This shell closes a hip motor and carries its planetary gearbox. All heights are from the drive's foot.

Below, it slides over an 86 mm spigot, from 2 to 10.5 mm, and is held by six radial M3 screws at 6.25 mm. Inside turn a rotor 83 mm across, up to 39.5 mm, and its hub, up to 40.5. A grease shield, 85.8 mm across, needs a stop at 42. The ring gear, 76 mm across, lies from 43.5 to 52.5, and three M4 set screws at 48 bear on it. The output bearing, 66 mm outside and 8 wide, lies from 54 to 62, under a retainer with six M3 screws on a 73 mm circle. A carrier 54 mm across turns just below the bearing.

Outside, a guard of 98 mm bore turns round the shell. The ring gear reacts with 37 N m, and the bearing passes on 42 N m of tilt. The shell must shed motor heat. Four a year.

Ring gear and output bearing must share one axis, and the motor's heat has to get out, so the part is turned from 6061 and anodised. The skin and bearing seat are cut first, then the bore and ring seat in soft jaws.

Over the rotor the wall is only 1.5 mm. That is enough: 37 N m of torsion gives 2 MPa, and 42 N m of bending about 5 MPa. At 92 mm over the foot band, it leaves 3 mm to the turning guard.

The bore steps from 86 to 76 mm at 42 mm height, which gives the shield its stop. A lip of 62 mm bore parts ring gear and bearing, and locates both. The wall thickens to 4.5 mm round the ring gear, for the M4 threads, and to 7 mm round the bearing. There the retainer's M3 holes keep 2 mm of metal on each side. The bearing seat is 0.02 mm under size, for a light press.

CAD program (CadQuery, mm):

```python
"""Gear housing."""

import cadquery as cq

DRIVE_D, SHELL_D, GEARBOX_D, DRIVE_BORE = 92, 89, 85, 86
FOOT_T = 2
SPIGOT_TOP = 10.5
SHELL_SCREW_Z = (FOOT_T + SPIGOT_TOP) / 2
SHIELD_Z = 41.2
SHIELD_T = 0.8
GEAR_Z = 43.5
GEAR_W = 9
RING_D = 76
MAIN_BEARING = (50, 66, 8)
MAIN_BEARING_Z, NOSE_D, RETAINER_CIRCLE = 54, 80, 73
BEARING_PRESS = 0.01
NOSE_Z = MAIN_BEARING_Z + MAIN_BEARING[2]
COUNTERSINKS = {3: 6.8, 4: 9}


def countersink(at, way, d=3):
    """Seat of an ISO 10642 head."""
    r = COUNTERSINKS[d] / 2
    return cq.Workplane(obj=cq.Solid.makeCone(r, d / 2, r - d / 2, cq.Vector(*at), cq.Vector(*way)))


SHELL_SCREWS = range(0, 360, 60)
RING_SCREWS = range(30, 360, 120)
RING_SCREW_Z = GEAR_Z + GEAR_W / 2
RETAINER_THREAD = 6.5
MAIN_SEAT_R = MAIN_BEARING[1] / 2 - BEARING_PRESS
SHIELD_TOP = SHIELD_Z + SHIELD_T
GEAR_HOUSING = [
    (DRIVE_BORE / 2 + 0.5, FOOT_T), (DRIVE_D / 2, FOOT_T), (DRIVE_D / 2, SPIGOT_TOP), (SHELL_D / 2, SPIGOT_TOP + 1), (SHELL_D / 2, GEAR_Z + 1.5), (SHELL_D / 2 - 0.5, GEAR_Z + 2),
    (GEARBOX_D / 2, GEAR_Z + 2), (GEARBOX_D / 2, GEAR_Z + GEAR_W), (NOSE_D / 2, GEAR_Z + GEAR_W + 2), (NOSE_D / 2, NOSE_Z - 0.5), (NOSE_D / 2 - 0.5, NOSE_Z),
    (MAIN_SEAT_R + 0.4, NOSE_Z), (MAIN_SEAT_R, NOSE_Z - 0.4), (MAIN_SEAT_R, MAIN_BEARING_Z), (31, MAIN_BEARING_Z), (31, GEAR_Z + GEAR_W),
    (RING_D / 2, GEAR_Z + GEAR_W), (RING_D / 2, SHIELD_TOP + 0.5), (RING_D / 2 + 0.5, SHIELD_TOP), (DRIVE_BORE / 2, SHIELD_TOP), (DRIVE_BORE / 2, FOOT_T + 0.5)]

housing = cq.Workplane("XZ").polyline(GEAR_HOUSING).close().revolve(360, (0, 0, 0), (0, 1, 0))

shell_screw_at = (DRIVE_D / 2, 0, SHELL_SCREW_Z)
shell_screw = (
    cq.Workplane("YZ", origin=shell_screw_at)
    .circle(3.4 / 2)
    .extrude(-4)
    .union(countersink(shell_screw_at, (-1, 0, 0)))
)
for angle in SHELL_SCREWS:
    housing = housing.cut(shell_screw.rotate((0, 0, 0), (0, 0, 1), angle))

ring_screw = cq.Workplane("YZ", origin=(GEARBOX_D / 2, 0, RING_SCREW_Z)).circle(4 / 2).extrude(-5)
for angle in RING_SCREWS:
    housing = housing.cut(ring_screw.rotate((0, 0, 0), (0, 0, 1), angle))

retainer_screws = (
    cq.Workplane("XY", origin=(0, 0, NOSE_Z))
    .polarArray(RETAINER_CIRCLE / 2, -60, 360, 6)
    .circle(3 / 2)
    .extrude(-RETAINER_THREAD)
)
housing = housing.cut(retainer_screws)

result = housing
```
